- Purpose: join a forged shackle to a lifting beam. Users take it out to move the shackle to another hole, so it must work without special tools and allow locking for long use.
- Distances count from the beam's mid-plane. The beam is 12 mm thick, with a 13.5 mm hole.
- Rear eye: plain 10.5 mm hole, outer face at 17 mm.
- Front eye: tapped M10 × 1.5 from 7.8 to 17 mm on the other side. The jaw between the eyes is 14 mm wide, and each eye's middle is at 12 mm.
- A hanger comes right up to the eyes, so nothing may reach more than 8.5 mm from the pin's axis.
- The beam holds the part up against a pull of up to 7.9 kN; 1.5 times that must leave no bend.
- 20,000 a year, for damp, oily garages.

Bending sizes this pin. Each eye takes half of 7.9 kN, 9 mm from where that half of the beam bears: 3.94 kN × 9 mm = 35 N m. On a plain 10 mm shank that is 361 MPa, and class 10.9 yields at 940 MPa, 2.6 times as much.

- **Thread.** Only the last 10.7 mm of the 35 mm shank is threaded, so it ends inside the front eye. A thread across the jaw, with its 8.2 mm root, would see about 660 MPa and yield at the 1.5 overload.
- **Collar.** It is 15 mm wide and 3 mm thick, and seats on the rear eye. It stays inside the eye's outline, so the hanger loses no travel.
- **Tab.** The flat tab, 6 mm thick and 9 mm high, can be turned by hand. Its 4 mm hole takes a spike for tightening or a locking wire.
- **Making.** Collar and tab are headed from 23MnB4 in two blows and the thread is rolled, so little steel is cut away. The tab is drilled, and the pin is hardened and zinc plated.

CAD program (FreeCAD, mm):

```python
"""Shackle pin.

z = 0 is the collar's seat on the rear eye, 17 mm from the beam's mid-plane; +z points away from the beam.
"""

import FreeCAD as App
import Part
from FreeCAD import Vector

PIN_D = 10
PIN_CHAMFER = 1
PIN_L = 35
PIN_COLLAR_D = 15
PIN_COLLAR_H = 3
TAB_T = 6
TAB_H = 9
TAB_HOLE = 4

pin = Part.makeCylinder(PIN_D / 2, PIN_L, Vector(0, 0, -PIN_L))
tip_edges = [e for e in pin.Edges if e.CenterOfMass.z < -PIN_L + 0.01]
pin = pin.makeChamfer(PIN_CHAMFER, tip_edges)

# Collar and tab are one round head, with both sides cut flat above the collar
head = Part.makeCylinder(PIN_COLLAR_D / 2, PIN_COLLAR_H + TAB_H)
for x in (TAB_T / 2, -TAB_T / 2 - PIN_COLLAR_D):
    side = Part.makeBox(PIN_COLLAR_D, 2 * PIN_COLLAR_D, 2 * TAB_H,
                        Vector(x, -PIN_COLLAR_D, PIN_COLLAR_H))
    head = head.cut(side)

hole = Part.makeCylinder(TAB_HOLE / 2, 2 * PIN_COLLAR_D,
                         Vector(-PIN_COLLAR_D, 0, PIN_COLLAR_H + TAB_H / 2),
                         Vector(1, 0, 0))
head = head.cut(hole)

result = pin.fuse(head)
Part.show(result)
```
